For a luminescence reader I need a disc that lets the detector see one well and hides its neighbours, with a setting each for 96 and 384 wells (pitch 9 and 4.5 mm). Users turn it by 90°.

Datum: its 6 mm shaft, at the read head's flat underside, against which a spring holds the disc with 6 N; y rear, z up, mm. The well being read is at x 42. Rims pass at z −5.45, on the tallest plates −4.8; stray ware reaches −4.2.

A 4 mm ball in the disc, 1.7 proud and 28 out, seats in the head at −45° for 96 wells and 45° for 384. Between seats the disc hangs 0.7 low.

Reagent jets, 0.5 wide, start at (42, −2.8, 0.5), slanting 20° rearward, and (42, 10.8, 0.5), slanting 10° forward. It leaves through an opening that allows 52 radius. Wiped with ethanol; 200 a year.

A 6.5 mm opening suits 96 wells, but its 3.25 mm radius would pass the 2.25 mm boundary between 384 wells. Those get a 3.2 mm opening, a quarter turn away. I mill the disc from 6061-T6 aluminium, 100 mm across and 3.3 mm thick, and anodise it black.

Its underside lies 1.5 mm over the tallest plates. Round each opening an 11 mm pocket leaves a mask only 0.8 mm thick, low down where the slanting jet has come close to the centre. The jet's edge is still 2.0 mm out there and would clip the small opening's 1.6 mm radius, so a 2 mm slot lets it through. The slot reaches 2.7 mm out, and what it leaks is to be tested. The second jet has 6.5 mm holes of its own.

The ball is pressed 2.3 mm deep. The lower edge has a 2 mm chamfer.

Left between seats, the disc hangs down to z −4.0. That clears the tallest plates by 0.8 mm and stray ware by 0.2 mm. A disc 4 mm thick would hang to −4.7, and stray ware would run 0.5 mm into it, as the ball keeps the disc from lifting out of the way. But the thicker disc's mask would lie only 0.8 mm over the tallest plates. At 1.5 mm it hides the neighbours less well, so the leak is to be tested at both openings.

CAD program (CadQuery, mm):

```python
"""Aperture disc."""

import cadquery as cq

DIAL_X = -42
DISC_R = 50
DISC_T = 3.3  # between seats it hangs 0.7 low, and still clears stray ware by 0.2
DISC_RAMP = 2
APERTURES = (6.5, 3.2)
MASK_T = 0.8
DIAL_TURN = 90
INDEX_R = 28
BALL_D = 4
BALL_PROUD = 1.7
TIPS = [(-2.8, 20), (10.8, -10)]
TIP_ROOMS, JET_SLOT = (11, 6.5), (2, 2.7)  # room round the jets; the slot ends 0.45 past the boundary to the next 384 well
TIGHT = 0.04


def bore(place, d, depth):
    return place.circle(d / 2).extrude(-depth)


disc = cq.Workplane("XY").circle(DISC_R).extrude(-DISC_T).faces("<Z").edges().chamfer(DISC_RAMP)
disc = disc.cut(bore(cq.Workplane("XY"), 6 - TIGHT, DISC_T))

index = cq.Workplane("XY").transformed(rotate=(0, 0, -DIAL_TURN / 2)).moveTo(INDEX_R, 0)
disc = disc.cut(bore(index, BALL_D - TIGHT, BALL_D - BALL_PROUD))

for turn, d in zip((0, -DIAL_TURN), APERTURES):
    place = cq.Workplane("XY").transformed(rotate=(0, 0, turn)).center(-DIAL_X, 0)
    disc = (
        disc.cut(bore(place, TIP_ROOMS[0], DISC_T - MASK_T))
        .cut(bore(place.moveTo(0, TIPS[1][0 + 1]), TIP_ROOMS[1], DISC_T))
        if False
        else disc.cut(bore(place, TIP_ROOMS[0], DISC_T - MASK_T))
        .cut(bore(place.moveTo(0, TIPS[1][0]), TIP_ROOMS[1], DISC_T))
    )
    disc = disc.cut(bore(place, d, DISC_T))
    disc = disc.cut(place.moveTo(0, -JET_SLOT[1] / 2).slot2D(JET_SLOT[1], JET_SLOT[0], 90).extrude(-DISC_T))

result = disc
```
